The lower half of a pocket pill splitter stands on the table, holds the tablet under a blade in the lid, and stores spare halves. Datum: its front lower edge; y back, z up, in mm.

- Tablets: round, 6–16 across, 2–6 thick, all centred under the blade. Splitting takes 120 N.
- Blade, shut: 0.5 thick, edge from y 49, z 16.4 to y 74, z 11.6. It must touch nothing.
- Pivot: y 84.5, z 5. Two inward studs, 4 across and 1.2 long, on springy cheeks 23 apart. Each pulls up with 40 N. The cheeks start at y 80.
- Lid: 35 wide. Its front lands at z 12.5; behind y 42 its lower edge falls 11°. Skirts are 30.1 apart inside, with dimples 0.35 deep at y 70, z 9.2 for a catch.
- Storage: 10 cm³, ahead of a lid wall at y 42.
- Glossy; washed by hand.
- 300,000 a year.

Tablets of every size have to centre themselves, so two fixed walls form a V, each 29° from the centre line, with a 1.6 mm gap at the point for the blade. The deck follows the edge's 11° slope. Its 1 mm ridge stays 0.5 mm below the edge, and a rib under it takes the 120 N down to the table.

The studs pull upward, so they sit in closed 4.2 mm eyes. The block between the cheeks is 23.5 mm wide at the pivot, which keeps each cheek sprung by 0.25 mm and the blade centred. Above the eyes its ends lean in at 20° to lead the studs on.

A nub 0.7 mm high on each side of the deck meets the lid's dimple. The tray is 10.5 mm deep and holds 11.8 cm³.

I mould it in ABS, for gloss and stiffness. The mould opens up and down, with deck and block cored from below to keep walls near 2 mm. Only the eyes and nubs need side slides.

The model, in CadQuery:

```python
"""Base."""

from math import cos, radians, tan

import cadquery as cq

WIDTH = 35
WALL = 2
SIDE = 2.3
DRAFT = 1
RIB_DRAFT = 0.5
SHUT_DRAFT = 3  # of the front wall of the room under the deck
EDGE_R = 1.2
INSIDE_R = 0.5
SMALL_R = 0.3
RIM_Z = 12.5
KNEE_Y = 42
SLOPE = 11  # of the ledges, the deck and the blade
PLAY = 0.25
BASE_L = 77.5
TRAY_END = 40.5
DECK_Y = 45
DECK_LEAN = 9
DECK_RISE = 3.8
CROWN = 1  # the tablet breaks over this ridge
V_ANGLE = 29  # each wall, from the centre line
V_WALL = 1.7
V_MOUTH = 25.6
V_END = 73
V_TOP = [(DECK_Y, 20), (60, 19.2), (74, 16.5)]  # the walls' arched top
V_GAP = 1.6  # the blade passes here
RIB = 1.3  # under the cutting line and ahead of each end of the hinge block
RIB_X = 10
PIVOT_Y = 84.5
PIVOT_Z = 5
CHEEK_R = 4.5
BLOCK_Z = 12.8
BLOCK_END = 89
BLOCK_R = 5
SHOULDER_Z = 8.3  # above it the block's ends lean in, to lead the studs on
RAMP = 20
EYE_D = 4.2
PINCH = 0.25  # the block springs each of the lid's cheeks out so far: they centre the blade and hold the lid where it is left
NUB_Y = 70
NUB_L = 6
NUB_W = 3.4
NUB_H = 0.7
NUB_FLANK = 25
RIDGE = (46.5, 28)
WINDOW_W = 23


def slant(angle):
    return tan(radians(angle))


def ledge(y, rise=0):
    """The place at y on the base's sloping ledge, or so far above it."""
    return y, RIM_Z - (y - KNEE_Y) * slant(SLOPE) + rise


def rear(z, inset=0):
    """The place at height z on the base's rear wall."""
    return BASE_L - inset - z * slant(DRAFT), z


INNER = WIDTH / 2 - SIDE
DECK_X = INNER - PLAY
DOWNHILL = (0, 1, -slant(SLOPE))
LIP = (RIM_Z * slant(DRAFT), RIM_Z)
BEHIND = PIVOT_Y + 4 * CHEEK_R


def across(profile, half):
    """A side view (its corners) drawn across x: half wide each way at z = 0, narrowing upward by the draft."""
    low, high = -1, RIDGE[1] + 1
    front = [(side * (half - level * slant(DRAFT)), level) for side, level in ((-1, low), (1, low), (1, high), (-1, high))]
    return (
        cq.Workplane("YZ").polyline(profile).close().extrude(2 * half, both=True)
        .intersect(cq.Workplane("XZ").polyline(front).close().extrude(2 * BASE_L, both=True))
    )


def deck_slab(drop=0):
    """All that lies under the crowned deck, or under its inner face."""
    z = DECK_RISE - drop
    section = [(-INNER, -RIM_Z - WALL), (INNER, -RIM_Z - WALL), (INNER, z), (0, z + CROWN), (-INNER, z)]
    y0, z0 = ledge(KNEE_Y)
    outline = cq.Wire.makePolygon([cq.Vector(x, y0, z0 + level) for x, level in section], close=True)
    return cq.Workplane(obj=cq.Solid.extrudeLinear(outline, [], cq.Vector(*DOWNHILL) * BASE_L))


def deck():
    """The cutting deck with its two V walls, and the rear wall that keeps crumbs out of the hinge."""
    tip_in, tip_out = V_GAP / 2, V_GAP / 2 + V_WALL / cos(radians(V_ANGLE))
    foot, top = ledge(DECK_Y, -EDGE_R), RIDGE[1]
    walls = (
        cq.Workplane("XY", origin=(0, 0, ledge(V_END, WALL)[1]))
        .polyline([
            (V_MOUTH / 2, KNEE_Y), (INNER, KNEE_Y), (INNER, V_END - (INNER - tip_out) / slant(V_ANGLE)), (tip_out, V_END),
            (tip_in, V_END), (V_MOUTH / 2, V_END - (V_MOUTH / 2 - tip_in) / slant(V_ANGLE)),
        ])
        .close()
        .extrude(RIM_Z, taper=RIB_DRAFT)
        .mirror("YZ", union=True)
    )
    arch = (
        cq.Workplane("YZ")
        .moveTo(*V_TOP[0])
        .threePointArc(V_TOP[1], V_TOP[2])
        .lineTo(BASE_L, 0)
        .lineTo(0, 0)
        .close()
        .extrude(WIDTH, both=True)
    )
    holder = (
        walls.intersect(arch)
        .union(deck_slab())
        .union(across([ledge(BASE_L - WALL - SMALL_R), ledge(BASE_L), (BASE_L, BLOCK_Z), (BASE_L - WALL, BLOCK_Z)], WIDTH / 2))
        .intersect(across([foot, rear(PIVOT_Z - WALL), rear(top), (DECK_Y + (top - foot[1]) * slant(DECK_LEAN), top)], DECK_X))
    )
    tops = holder.faces("%CYLINDER or |Z").edges()
    brow = holder.edges().filter(lambda e: e.Center().y < DECK_Y + WALL and SMALL_R < abs(e.Center().x) < V_MOUTH / 3)
    return tops.add(brow).fillet(SMALL_R)


def hollow():
    """The room under the deck, less its three ribs"""
    front, top = TRAY_END + WALL, RIM_Z + DECK_RISE
    ribs = (
        cq.Workplane("XY", origin=(0, DECK_Y, top))
        .rarray(RIB_X, 1, 3, 1)
        .rect(RIB, BASE_L)
        .extrude(-top - WALL, taper=RIB_DRAFT)
    )
    room = (
        deck_slab(WALL)
        .intersect(across([(DECK_Y + WALL, 0), rear(0, WALL), rear(top, WALL), (DECK_Y + WALL + top * slant(SHUT_DRAFT), top)], DECK_X - WALL))
        .union(across([(front - LIP[0], 0), rear(0, WALL), rear(ledge(BASE_L - WALL, -WALL)[1], WALL), ledge(front, -WALL)], INNER))
        .cut(ribs)
    )
    # Every edge that meets a rib, but for those at the open bottom
    return (
        room.edges()
        .filter(lambda e: e.Center().z > SMALL_R and min(abs(e.startPoint().x), abs(e.endPoint().x)) < RIB_X + RIB)
        .fillet(SMALL_R)
    )


def block(front, rounded, radius, inset=0):
    """The hinge block from y = front back, or the room so far inside it, with the edges that rounded picks filleted."""
    top, end = BLOCK_Z - inset, BLOCK_END - inset
    half = WINDOW_W / 2 + PINCH + PIVOT_Z * slant(DRAFT) - inset
    shoulder = half - SHOULDER_Z * slant(DRAFT)
    side = (
        cq.Sketch()
        .polygon([(front, 0), (end, 0), (end - top * slant(DRAFT), top), (front + top * slant(DRAFT), top), (front, 0)])
        .vertices(cq.selectors.NearestToPointSelector((end, top, 0)))
        .fillet(BLOCK_R - inset)
        .reset()
    )

    def leaning(angle):
        """The block with each end one plane through the shoulder."""
        low, high = -WALL, SHOULDER_Z + BLOCK_Z
        section = [
            (sign * (shoulder - (z - SHOULDER_Z) * slant(angle)), z)
            for sign, z in ((-1, low), (1, low), (1, high), (-1, high))
        ]
        return (
            cq.Workplane("YZ", origin=(-WIDTH, 0, 0)).placeSketch(side).extrude(2 * WIDTH)
            .intersect(cq.Workplane("XZ").polyline(section).close().extrude(-BEHIND))
            .edges()
            .filter(rounded)
            .fillet(radius)
        )

    # The two meet in a sharp shoulder
    return leaning(DRAFT).intersect(leaning(RAMP))


def block_room():
    """The block is cored from below"""
    # The ends' edges and the top's front one, but for those at the open bottom
    return block(
        BASE_L,
        lambda e: e.Center().z > SMALL_R and (abs(e.Center().x) > SMALL_R or e.Center().y < BASE_L + WALL),
        INSIDE_R,
        WALL,
    )


def nubs(height):
    """The catch's two nubs, their crests so far out from the deck's sides"""
    y, z = ledge(NUB_Y, DECK_RISE / 2)
    thick = NUB_H + NUB_W * slant(DRAFT)
    return (
        cq.Workplane(cq.Plane((DECK_X - z * slant(DRAFT) + height - thick, y, z), DOWNHILL, (1, 0, 0)))
        .slot2D(NUB_L, NUB_W)
        .extrude(thick, taper=90 - NUB_FLANK)
        .mirror("YZ", union=True)
    )


base = (
    across([(0, 0), rear(0), rear(ledge(BASE_L)[1]), ledge(KNEE_Y), LIP], WIDTH / 2)
    .edges()
    .filter(lambda e: abs(e.Center().y - KNEE_Y) > SMALL_R)
    .fillet(EDGE_R)
)

# Tray
tray = (
    cq.Workplane("XY", origin=(0, (SIDE + TRAY_END) / 2, RIM_Z))
    .placeSketch(cq.Sketch().rect(2 * DECK_X, TRAY_END - SIDE).vertices().fillet(EDGE_R).reset())
    .extrude(WALL - RIM_Z, taper=DRAFT)
    .faces("<Z")
    .edges()
    .fillet(INSIDE_R)
)
base = (
    base.cut(tray)
    .edges(cq.selectors.BoxSelector(
        (-INNER, SIDE - SMALL_R, RIM_Z - SMALL_R),
        (INNER, TRAY_END + SMALL_R, RIM_Z + SMALL_R),
    ))
    .fillet(SMALL_R)
)
base = base.union(deck()).union(nubs(NUB_H))

# Hinge block, with an eye in each end
hinge = block(
    BASE_L - WALL + SMALL_R,
    lambda e: e.Center().y > BASE_L and (abs(e.Center().x) > SMALL_R or e.Center().z < SMALL_R),
    EDGE_R,
)
eye = cq.Workplane("YZ", origin=(0, PIVOT_Y, PIVOT_Z)).circle(EYE_D / 2).extrude(WIDTH / 2, both=True)
base = base.union(hinge).cut(hollow()).cut(block_room()).cut(eye)

result = base
```
